A ball joint's socket must be carried by a small rail carriage, and the carriage's end positions must be sensed. Design the piece between them, 12 a year.

Datum: the middle of the carriage's top; x along the rail, z toward the ball.
- Carriage: 27 mm wide, four M3 threads at 20 × 20 mm, 3.5 mm deep.
- Socket: a 16 mm recess, 2 mm deep, whose floor must rest at z = 13. An M6 screw comes through it and reaches to z = 3. The socket is 32 mm across round the recess.
- Two optical switches on the rail's bar have slots 5 mm wide at y = −21, open at z = −9 and closed at z = −17. Their beams are 57.3 mm either side of the rail's middle.
- The carriage meets its bumpers 53.3 mm from the middle; the switches must trip 2 mm before.
- Collision load: 212 N sideways at z = 78.

Three jobs fit in one piece milled from 6061-T6: a plate on the carriage, a spigot for the socket and a vane for the switches.

The plate is 5 mm thick, with a 1 mm seat that fits over the carriage's sides. The socket's rim ends at z = 11, which leaves 6 mm for the four M3 heads, 3 mm high.

The spigot is 15.96 mm across, threaded M6 right through, and gives the screw 10 mm of thread. At its root the side load gives 212 × 73 = 15.5 N m; with a section modulus of 391 mm³, that is 40 MPa.

The vane must reach a beam at 57.3 mm when the carriage is at 51.3 mm, so it is 12 mm long, 6 each way. It is 2 mm thick and hangs to z = −15: 6 mm into the slot and 2 mm off its floor.

The model, in build123d:

```python
"""Neck."""

import math
from build123d import *

UP, DOWN = Vector(0, 0, 1), Vector(0, 0, -1)
ON_TOP = (Align.CENTER, Align.CENTER, Align.MIN)
BELOW = (Align.CENTER, Align.CENTER, Align.MAX)
SIDES = (-1, 1)
PITCH = {3: 0.5, 4: 0.7, 5: 0.8, 6: 1, 8: 1.25}
TAP_DRILL = {3: 2.5, 4: 3.3, 5: 4.2, 6: 5, 8: 6.8}
CLEARANCE = {3: 3.4, 4: 4.5, 5: 5.5, 6: 6.6, 8: 9}
PLAY = 0.06  # of a part in its milled seat
SLIP = 0.04  # off a spigot's diameter
LEAD_IN = 0.4
SLIDE = dict(width=12, height=8, waist=10, pitch=25, count=5, sink=4.5, top=13, gap=3,
             carriage_w=27, carriage_l=45.4, block_l=32.4, holes=(20, 20), deep=3.5)
SEAT = 1  # depth of a locating seat
NECK_PLATE_L, NECK_PLATE_W, NECK_PLATE_T, NECK_D, NECK_H = 30, 32, 5, 16, 13
VANE_L, VANE_T, VANE_Y, VANE_DROP = 12, 2, 21, 15


def facing(points, way):
    """A place at each point, its z pointing that way."""
    return [Plane(Vector(p), z_dir=way).location for p in points]


def bore(points, face, d, depth, lead=0):
    """Round holes into a face that looks that way, with a lead-in chamfer."""
    with Locations(*facing(points, face)):
        Cylinder(d / 2, depth, align=BELOW, mode=Mode.SUBTRACT)
        if lead:
            Cone(d / 2, d / 2 + lead, lead, align=BELOW, mode=Mode.SUBTRACT)


def tapped(points, face, m, depth, through=False):
    """Tapped holes; blind ones are drilled three pitches deeper."""
    bore(points, face, m, depth)
    if not through:
        bore(points, face, TAP_DRILL[m], depth + math.ceil(3 * PITCH[m]))


def block(x, y, z, mode=Mode.ADD):
    """A box between two x, two y and two z."""
    with Locations((sum(x) / 2, sum(y) / 2, sum(z) / 2)):
        Box(abs(x[1] - x[0]), abs(y[1] - y[0]), abs(z[1] - z[0]), mode=mode)


def span(size):
    return -size / 2, size / 2


def spigot(z, d, length, lead=LEAD_IN):
    """A round spigot on the z axis from that level, with a lead-in at its free end."""
    way = UP if length > 0 else DOWN
    with Locations(*facing([(0, 0, z)], way)):
        Cylinder(d / 2, abs(length) - lead, align=ON_TOP)
        with Locations((0, 0, abs(length) - lead)):
            Cone(d / 2, d / 2 - lead, lead, align=ON_TOP)


def carriage_holes(rail, z=0):
    return [(a * rail["holes"][0] / 2, b * rail["holes"][1] / 2, z) for a in SIDES for b in SIDES]


vane = [y - VANE_Y for y in span(VANE_T)]
with BuildPart() as neck:
    block(span(NECK_PLATE_L), (vane[0], NECK_PLATE_W / 2), (-SEAT, NECK_PLATE_T))
    block(span(NECK_PLATE_L), span(SLIDE["carriage_w"] + PLAY), (-SEAT, 0), Mode.SUBTRACT)
    block(span(VANE_L), vane, (-VANE_DROP, -SEAT))
    spigot(NECK_PLATE_T, NECK_D - SLIP, NECK_H - NECK_PLATE_T)
    bore(carriage_holes(SLIDE, NECK_PLATE_T), UP, CLEARANCE[3], NECK_PLATE_T)
    tapped([(0, 0, NECK_H)], UP, 6, NECK_H, through=True)

result = neck.part
```
